A helium refrigerator has two gas valves, opened in turn by one shaft at 72 rpm. This part turns the shaft's rotation into their motion. Distances along the shaft are from the part's middle.

- Shaft: 12 mm, with a 4 mm wide key that reaches 7.5 mm from the axis. The part stands between the shaft's shoulder and the crank, 17 mm apart.
- It carries two ball bearings, 20 × 32 × 7 mm, centred at −4.5 and +4.5 mm. Their inner rings are 23.8 mm across.
- Each bearing presses a rocker with arms of 24 mm (bearing) and 38 mm (valve). Lash at the bearing is 0.3 mm.
- Each valve must lift about 1.4 mm, and the two must never be open together.
- Load: about 150 N on each bearing as its valve opens.
- Dry helium, no oil. 300 a year.

A lift of 1.4 mm needs 1.4 × 24/38 = 0.9 mm at the bearing. With 0.3 mm of lash, the throw is 1.2 mm. Each valve is then open while the cosine of the shaft's angle exceeds 0.3/1.2, about 151 degrees. With the seats set opposite each other, both are shut for some 29 degrees between openings.

Each bearing seat is 19.97 mm across, so a 20 mm inner ring slides on and can be bonded. A 2 mm collar between them, 23 mm across, sets the 9 mm pitch and touches only the inner rings.

The keyway lies at right angles to both throws. There each seat keeps about 1.5 mm of metal over the keyway's corner; in line with the throws, one seat would have only 0.8 mm.

It is turned from 303 bar, which cuts freely, with each seat turned in offset jaws. One piece keeps the two throws exactly opposed.

CAD program (build123d, mm):

```python
"""Eccentric."""

from build123d import *

def steps(z, *lands):
    """Outline [(r, z), ...] of a round piece that starts at z; each land is (diameter, z of its end)."""
    outline = []
    for d, end in lands:
        outline += [(d / 2, z), (d / 2, end)]
        z = end
    return outline


SHAFT_D, KEY_W, KEY_TO = 12, 4, 7.8  # DIN 6885
CAM_E = 1.2
CAM_OUT = steps(-8.5, (19.97, -1), (23, 0))  # one of two opposed halves


def turned(outside, inside=None):
    for outline, mode in ((outside, Mode.ADD), (inside, Mode.SUBTRACT)):
        if outline:
            with BuildSketch(Plane.XZ) as half:
                Polygon((0, outline[0][1]), *outline, (0, outline[-1][1]), align=None)
            revolve(half.sketch, Axis.Z, mode=mode)


def top_rim(part):
    return part.edges().filter_by(GeomType.CIRCLE).group_by(Axis.Z)[-1].sort_by(SortBy.RADIUS)[-1]


def make_round(outside, inside=None, edge=0):
    with BuildPart() as piece:
        turned(outside, inside)
        if edge:
            chamfer(top_rim(piece), edge)
    return piece.part


def keyed_bore():
    with BuildSketch() as bore:
        Circle(SHAFT_D / 2)
        Rectangle(KEY_TO, KEY_W, align=(Align.MIN, Align.CENTER))
    extrude(bore.sketch, 20, both=True, mode=Mode.SUBTRACT)


with BuildPart() as eccentric:
    with Locations(Pos(0, CAM_E), Rot(X=180) * Pos(0, CAM_E)):
        add(make_round(CAM_OUT))
    keyed_bore()

result = eccentric.part
```
